The encoders of a welding arm keep their count from a small battery board behind its rear connector plate. This cover closes the board's window and carries the board, so that cells are changed without opening the plate.

Datum: the window's centre.
- Window: 64 × 90 mm, in a 4 mm steel plate, with M3 threads at (±36, ±48).
- Foam gasket between plate and cover: 1.5 mm thick, to be squeezed to 1 mm.
- Board: 62 × 88 mm, with 3.2 mm holes at (±26, ±39). It hangs parallel to the cover, 10 mm behind its inner face, on M3 standoffs 12 mm long and 4.2 mm across.
- Neighbouring connectors and screw heads leave 88 × 111 mm.
- Dust, spatter and splashed water outside.
- 600 a year.

The cover has to seal a window and bring the board out with it. A flat plate does both: 2 mm mild steel, laser-cut and zinc plated.

At 82 × 106 mm it overlaps the window by 9 mm at the sides and 8 mm at the ends, which is the gasket's land, and stays inside the free space. Four 3.4 mm holes take the M3 screws, with 3.3 mm of metal outside each. The foam is soft, so four screws and a thin plate can squeeze it. Nothing stops them at 1 mm, though, and hard tightening would crush the foam at the corners. So each screw is turned just once after the cover touches the foam, which at M3's pitch of 0.5 mm takes it from 1.5 to 1 mm, and thread locker keeps it there.

Four 4.17 mm holes at (±26, ±39) hold the standoffs. These are pressed in flush with the outside, so 12 mm of standoff less 2 mm of plate leaves the 10 mm asked for. The holes are cut small and reamed after plating, to 0.02 to 0.04 mm under the standoffs' measured size, because a press fit needs a rounder and closer hole than a laser or a drill leaves. At the full 4.2 mm they wouldn't grip, so the model draws them 0.03 mm under it, the middle of that range.

The standoffs are threaded right through, so left open they would lead four M3 bores in from the outside, closed only by the board's screws. Once they are pressed in, the outer 3 mm of each is therefore filled with sealant, which sets before the cover is fitted. The board's screws are 6 mm long and come from the other end, so they stop well short of it. The corners have a 5 mm radius.

The model, in build123d:

```python
"""Battery cover."""

from typing import NamedTuple
from build123d import *

UP = Vector(0, 0, 1)
PITCH = {3: 0.5, 4: 0.7, 5: 0.8, 6: 1, 8: 1.25, 10: 1.5, 12: 1.75, 14: 2}  # ISO metric coarse
CLEARANCE = {3: 3.4, 4: 4.5, 5: 5.5, 6: 6.6, 8: 9, 10: 11, 12: 13.5, 14: 15.5}


def facing(way, at=(0, 0, 0)):
    """The plane at a point that looks along way."""
    return Plane(origin=at, x_dir=(0, 1, 0) if abs(Vector(way).X) > 0.9 else (1, 0, 0), z_dir=way)


def seen(place, way):
    """A direction of a placed frame."""
    return (place * Pos(way)).position - place.position


class Holes(NamedTuple):
    """Holes that enter a face which looks along way. kind: "drilled", "tapped", "reamed" or "flat" (a counterbore, whose spots lie on its floor)."""
    way: Vector
    spots: list
    d: float
    depth: float
    kind: str = "drilled"
    through: bool = True
    fine: float = 0

    @property
    def pitch(self):
        return self.fine or PITCH.get(self.d, 0)

    def at(self, place):
        return self._replace(way=seen(place, self.way), spots=[(place * Pos(p)).position for p in self.spots])


class Screws(NamedTuple):
    """A set of screws: spots lie on the tapped face, the heads stand grip further along way."""
    d: int
    length: int
    way: Vector
    spots: list
    grip: float
    standard: str = "ISO4762"

    at = Holes.at

    def seats(self):
        return [Vector(p) + self.way * self.grip for p in self.spots]

    def tapped(self, through=0):
        return Holes(self.way, self.spots, self.d, through or self.length - self.grip + 1.6 * PITCH[self.d], "tapped", bool(through))

    def clear(self):
        return Holes(self.way, self.seats(), CLEARANCE[self.d], self.grip)

    def sunk(self, d, depth):
        return Holes(self.way, self.seats(), d, depth, "flat")


STANDOFF = (4.2, 12)  # pressed in, then sealed at the outer end
GRIP = 0.03  # a standoff's hole is reamed so much under it
BOARD_HOLES = [(x, y, 0) for x in (-26, 26) for y in (-39, 39)]
BATTERY_COVER = (82, 106, 5)
BATTERY_COVER_T = 2
GASKET_T = 1
BATTERY_SCREWS = Screws(3, 6, UP, [(x, y, -GASKET_T) for x in (-36, 36) for y in (-48, 48)], GASKET_T + BATTERY_COVER_T)


def disc(d, way=UP, at=(0, 0, 0)):
    return Face(Wire.make_circle(d / 2, facing(way, at)))


def punch(*patterns):
    """Round holes in the sketch at hand: (spots, diameter)."""
    for spots, d in patterns:
        for spot in spots:
            add(disc(d, UP, (*tuple(spot)[:2], 0)), mode=Mode.SUBTRACT)


with BuildPart() as cover:
    with BuildSketch():
        RectangleRounded(*BATTERY_COVER)
        punch((BATTERY_SCREWS.spots, CLEARANCE[BATTERY_SCREWS.d]), (BOARD_HOLES, STANDOFF[0] - GRIP))
    extrude(amount=BATTERY_COVER_T)

result = cover.part
```
